A hollow strain-wave gearbox in a robot's elbow is driven by a wheel on the rear end of its input shaft. That end needs a bearing of its own, and this part holds it.

Distances run rearward from the gearbox's rear face, which is 82 mm across:
- The face has a 66 mm bore and four M3 threads, 6 mm deep, on a 74 mm circle.
- The bearing is 30 x 42 x 7. It reaches from 1.5 mm inside the gearbox to 5.5 mm behind its face.
- The wheel, 59 mm across, starts at 7.5 mm.
- The casing round it leaves a room 84 mm across and 7 mm deep.
- The wheel's pinion, 44 mm across, starts at 7 mm. Its axis is 49.5 mm from the gearbox's, so it turns partly behind the face.
- Bearing load about 80 N at 3,300 rpm, in grease. The bearing must be true to the gearbox's axis.
- 1,500 a year.

Only 7 mm of depth is free, so the bearing is sunk partly into the gearbox. The part is a ring 82 mm across and 6.5 mm thick, with a 1.5 mm spigot of 65.96 mm that centres it in the 66 mm bore. Its rear stays 0.5 mm off the casing and the pinion, and 1 mm off the wheel.

The bearing seat is 42.03 mm and 7 mm deep. The 0.03 mm is room for retaining compound, enough for 80 N, and it spares the thin outer ring a press fit. A 1 mm lip with a 39 mm opening stops the bearing at the rear and lets the shaft through.

Four M3 heads sit in 3.5 mm counterbores, so nothing stands up toward the wheel.

It is turned from C45. Seat and spigot are ground, as any error between them would tilt or shift the input shaft.

The model, in FreeCAD:

```python
"""Roll bearing plate. z runs forward, and the gearbox's rear face is at z = -14."""

import math
import FreeCAD as App
import Part
from FreeCAD import Vector

Z = Vector(0, 0, 1)
PLAY = 0.04
GLUE_GAP = 0.03
ROLL = dict(body=82, back=-14, room=66, plate_bolts=74)
CLEAR = {3: 3.4, 4: 4.5, 5: 5.5, 6: 6.6, 8: 9, 10: 11, 12: 13.5}
HEAD_D = {3: 5.5, 4: 7, 5: 8.5, 6: 10, 8: 13, 10: 16, 12: 18, 16: 24}
BEARINGS = {6806: (30, 42, 7)}  # bore, outside, width


def circle_of(at, pcd, count, start=0):
    """Points on a bolt circle."""
    angles = [math.radians(start + 360 * k / count) for k in range(count)]
    return [at + Vector(pcd / 2 * math.cos(a), pcd / 2 * math.sin(a), 0) for a in angles]


def screw_holes(points, way, m, depth, sunk):
    """Clearance holes, with counterbores for cap screws."""
    holes = []
    for at in points:
        head_d = HEAD_D[m] + (1 if m > 3 else 0.5)
        holes.append(Part.makeCylinder(head_d / 2, sunk, at, way))
        holes.append(Part.makeCylinder(CLEAR[m] / 2, depth - sunk, at + way * sunk, way))
    return holes


def stepped(steps, start, side, lead):
    """(radius, z) points of (diameter, up to z) steps, with a chamfer on every outer corner; side is -1 in a bore."""
    points = []
    for k, (d, end) in enumerate(steps):
        r = d / 2
        before, after = (min(lead, side * (d - steps[j][0]) / 4) if 0 <= j < len(steps) else lead for j in (k - 1, k + 1))
        points += [(r - side * before, start), (r, start + before)] if before > 0 else [(r, start)]
        points += [(r, end - after), (r - side * after, end)] if after > 0 else [(r, end)]
        start = end
    return points


def turned(start, outer, inner, lead):
    """A revolve about z from the steps of its outside and its bore."""
    profile = stepped(outer, start, 1, lead) + stepped(inner, start, -1, lead)[::-1]
    points = [Vector(r, 0, z) for r, z in profile]
    face = Part.Face(Part.makePolygon(points + points[:1]))
    return face.revolve(Vector(0, 0, 0), Z, 360)


ROLL_BEARING = -19.5

back, front = ROLL_BEARING - 1, ROLL_BEARING + BEARINGS[6806][2]
plate = turned(back, [(ROLL["body"], ROLL["back"]), (ROLL["room"] - PLAY, front)], [(39, ROLL_BEARING), (BEARINGS[6806][1] + GLUE_GAP, front)], 0.3)
holes = screw_holes(circle_of(Vector(0, 0, back), ROLL["plate_bolts"], 4, 45), Z, 3, ROLL["back"] - back, 3.5)

result = plate.cut(holes)
Part.show(result)
```
